The coils of a 27-tooth stator must not touch the steel where they turn over the core's ends. This part covers one end; the same part serves both, so 10,000 are needed a year.

Datum is the core's end face and the motor's axis. Teeth are 4.8 wide and run from radius 34.6 to 47.9, the first at 0°. Beyond that their tips widen and end at radius 50, the core's edge. The core has 1.7 mm holes on a 66.4 circle at 0°, 120° and 240°. A standing carrier, 63 across, passes through the middle at one end. Slot film 0.25 thick stands 1 mm out of the core. On each tooth lie nine turns of 1.4 mm wire side by side, with centres from radius 35.5 to 47.1, wound under tension. Magnets and their holders turn at radius 50.45 and beyond. Expect 120 °C, and a flame-retardant grade is required.

Wire pulled over a square corner would cut its enamel, so each tooth carries a round arch of 2.4 radius, as wide as the tooth. The wire bends over it in one sweep from slot to slot.

The layer has to stay put while it is wound. A ring-shaped fence inside and a lip 7 wide at the end of each tooth, both 4.2 high, hold it between them where it climbs the arch. The lips end at radius 49.1, inside the core's edge and clear of the rotor.

Glass-filled PA6 in a V0 grade suits the heat, and one injection mould makes 27 arches at once. The arches are hollow from the core's side, with sides and crown of 1.2 to match the 1 mm plate and avoid sink marks. Where they run into the fence and the lip the wall is 1.7; a slight sink there touches no fit. All walls draw straight out of a two-plate mould. The 63.6 bore clears the carrier by 0.3 all round. Three tapered pegs, 1.5 across and 2 long, centre the part until the coils bind it. They have 0.1 of play all round in their holes and don't grip, so the winding fixture must hold the part against the core.

The part in build123d (millimetres):

```python
"""End insulator. Lies on the core at z = 0; an arch on each tooth carries the wire between a fence and a lip."""

from math import radians, tan
from build123d import *

EDGE = 0.3
DRAFT = 3
TEETH = 27
TOOTH_W = 4.8
SLOT_FLOOR = 34.6
SLOT_SHOULDER = 47.9
PEGS = 3
PEG_PCD = 66.4
PEG_D = 1.5
PEG_L = 2
INSULATOR_T, INSULATOR_BORE, FENCE_T, FENCE_H, LIP_W = 1, 63.6, 1.2, 4.2, 7
LINER_T = 0.25
DOWN = (Align.CENTER, Align.CENTER, Align.MAX)


def slope(length, angle=DRAFT):
    return length * tan(radians(angle))


def outline(corners, plane=Plane.XZ):
    """A sketch through corners (u, v) or (u, v, radius)."""
    with BuildSketch() as sketch:
        with BuildLine():
            Polyline([c[:2] for c in corners], close=True)
        make_face()
        for u, v, radius in (c for c in corners if len(c) == 3):
            fillet(sketch.vertices().sort_by_distance((u, v, 0))[0], radius)
    return plane * sketch.sketch


fence, arch, spring = SLOT_FLOOR - 0.1, TOOTH_W / 2, INSULATOR_T + LINER_T
with BuildPart() as tooth:
    with BuildSketch(Plane.YZ.offset(fence - FENCE_T / 2)):
        with BuildLine():
            Polyline((-arch, spring), (-arch, 0), (arch, 0), (arch, spring))
            ThreePointArc((arch, spring), (0, spring + arch), (-arch, spring))
        make_face()
    extrude(amount=SLOT_SHOULDER - fence + FENCE_T)
    with BuildSketch():
        with Locations((SLOT_SHOULDER + FENCE_T / 2, 0)):
            Rectangle(FENCE_T, LIP_W)
    extrude(amount=FENCE_H, taper=1)
    hollow = arch - FENCE_T
    extrude(outline([(-hollow, 0), (hollow, 0), (hollow - 0.1, spring + hollow, 1), (0.1 - hollow, spring + hollow, 1)],
                    Plane.YZ.offset(fence + 0.5)), SLOT_SHOULDER - fence - 1, dir=(1, 0, 0), mode=Mode.SUBTRACT)
with BuildPart() as insulator:
    lean = slope(FENCE_H, 1)
    revolve(outline([(INSULATOR_BORE / 2, 0), (fence, 0), (fence - lean, FENCE_H), (fence - FENCE_T + lean, FENCE_H),
                     (fence - FENCE_T, INSULATOR_T, EDGE), (INSULATOR_BORE / 2, INSULATOR_T)]), Axis.Z)
    with PolarLocations(0, TEETH):
        add(tooth.part)
    with PolarLocations(PEG_PCD / 2, PEGS):
        Cone(PEG_D / 2 - slope(PEG_L), PEG_D / 2, PEG_L, align=DOWN)

result = insulator.part
```
